To fix a miter gauge's angle, a flat lever swings a tooth into the notched rim of a 2.5 mm plate and is then clamped. From the lever's own pivot, a 7.96 mm spigot 2.9 mm long, the plate's centre lies 100 mm ahead and its rim has a 90 mm radius. From that centre, the engaged notch lies 15° right of the pivot. Its flanks lean 20° each way and would meet at 85.2 mm from the plate's centre; its rounded bottom is at 86.3 mm. An M5 clamping stud stands 40.5 mm behind the pivot, under a washer 15 mm across. A screw 2 mm left and 21 mm behind needs a 2.5 mm key from above while the tooth is engaged. The bar below is 18.9 mm wide and ends 53 mm behind the pivot. The rim pushes sideways with 114 N. A finger works the lever, in sawdust; 1,500 a year.

The tooth takes the notch's own 20° flanks, so it wedges in without backlash. Its point ends at about 86.7 mm, short of the notch's bottom, and is bevelled on the outer side to help it find the notch.

A swing of 15° moves the tooth about 7 mm, clear of the rim. The arc slot is 6 mm wide round the 5 mm stud. It runs 1° past the engaged position, so the tooth seats before the slot ends.

Load on the inner flank acts about 17 mm from the pivot: 114 N / cos 20° × 17 mm = 2 N·m, which the clamp holds with 50 N at 40.5 mm.

The finger lever is 11 mm wide and reaches out to the right, beyond the bar, with a 19 mm round bay beside it for the fingertip. A 6 mm hole passes the key.

It is 2.5 mm 6061-T6, level with the plate. A laser-cut blank has its outline, tooth and 8 mm bore finished in one set-up, then is anodised.

CAD program (CadQuery, mm):

```python
"""Pawl."""

from math import cos, radians, sin
import cadquery as cq

DISC_X = -2
DISC_REAR = 121
PLATE_T = 2.5
INDEX = 15  # the tooth's angle from the pawl's pivot, about the plate's centre
NOTCH_APEX = 85.2
NOTCH_FLANK = 20
PAWL_Y, PAWL_BORE, PAWL_SWING = 100, 8, 15
KNOB_R, PAWL_SLOT, KEY_HOLE = 40.5, 6, 6
PAWL_LEFT, PAWL_RIGHT, PAWL_FRONT, PAWL_REAR = -10, 19.5, -6.5, 51.5
BAY_R, BAY_X, BAY_Y, FINGER_ANGLE, FINGER_L = 9.5, 19.5, 16, 28, 30
PAWL_CORNER, FINGER_CORNER, SHOULDER_R = 2.5, 3.5, 10
TOOTH_TIP, TOOTH_LEAD = 86.7, 88.4  # from the plate's centre: its point, and where its lead-in meets the outer flank
TOOTH_ROUND, TOOTH_BACK = 0.2, 20  # radius of its point, and how far its outer flank runs from where the flanks would meet


def toward(angle, length=1):
    """A step in plan, at an angle from +y toward +x."""
    return cq.Vector(length * sin(radians(angle)), length * cos(radians(angle)))


def meet(point, angle, other, other_angle):
    """Where two lines cross, each given by a point and an angle."""
    a, b = toward(angle), toward(other_angle)
    return point + a * ((other - point).cross(b).z / a.cross(b).z)


def corners(plate, *points):
    """The plate's upright edges at the given points in plan."""
    return plate.newObject(
        [plate.edges(cq.selectors.NearestToPointSelector((p.x, p.y, PLATE_T / 2))).val() for p in points]
    )


apex = toward(INDEX, NOTCH_APEX) - cq.Vector(0, PAWL_Y)  # the tooth has the notch's own flanks
inner, outer = INDEX - NOTCH_FLANK, INDEX + NOTCH_FLANK
tip, lead = (apex + toward(a, (r - NOTCH_APEX) / cos(radians(NOTCH_FLANK))) for a, r in ((inner, TOOTH_TIP), (outer, TOOTH_LEAD)))
root = meet(apex, inner, cq.Vector(0, PAWL_FRONT), 90)
heel = apex + toward(outer, TOOTH_BACK)
bay, across = cq.Vector(BAY_X, BAY_Y), toward(FINGER_ANGLE + 90, BAY_R)
finger_in = bay + across + toward(FINGER_ANGLE, FINGER_L)
finger_out = meet(heel, FINGER_ANGLE, finger_in, FINGER_ANGLE + 90)
shoulder = meet(bay - across, FINGER_ANGLE, cq.Vector(PAWL_RIGHT, 0), 0)
square = [cq.Vector(PAWL_RIGHT, PAWL_REAR), cq.Vector(PAWL_LEFT, PAWL_REAR), cq.Vector(PAWL_LEFT, PAWL_FRONT)]

pawl = (
    cq.Workplane("XY")
    .polyline([bay - across, shoulder, *square, root, tip, lead, heel, finger_out, finger_in, bay + across])
    .threePointArc(bay - toward(FINGER_ANGLE, BAY_R), bay - across)
    .close()
    .extrude(PLATE_T)
)
pawl = corners(pawl, *square, root).fillet(PAWL_CORNER)
pawl = corners(pawl, finger_in, finger_out).fillet(FINGER_CORNER)
pawl = corners(pawl, shoulder).fillet(SHOULDER_R)
pawl = corners(pawl, tip).fillet(TOOTH_ROUND)

first, middle, last = -1, PAWL_SWING / 2, PAWL_SWING  # past zero, so that the tooth seats first
slot_in, slot_out = KNOB_R - PAWL_SLOT / 2, KNOB_R + PAWL_SLOT / 2
start = toward(first, slot_out)
slot = (
    cq.Workplane("XY")
    .moveTo(start.x, start.y)
    .threePointArc(toward(middle, slot_out), toward(last, slot_out))
    .threePointArc(toward(last, KNOB_R) + toward(last + 90, PAWL_SLOT / 2), toward(last, slot_in))
    .threePointArc(toward(middle, slot_in), toward(first, slot_in))
    .threePointArc(toward(first, KNOB_R) + toward(first - 90, PAWL_SLOT / 2), start)
    .close()
    .extrude(PLATE_T)
)

result = (
    pawl.cut(slot)
    .faces(">Z")
    .workplane(origin=(0, 0, 0))
    .hole(PAWL_BORE)
    .pushPoints([(DISC_X, DISC_REAR - PAWL_Y)])
    .hole(KEY_HOLE)  # lets a key reach the screw below
)
```
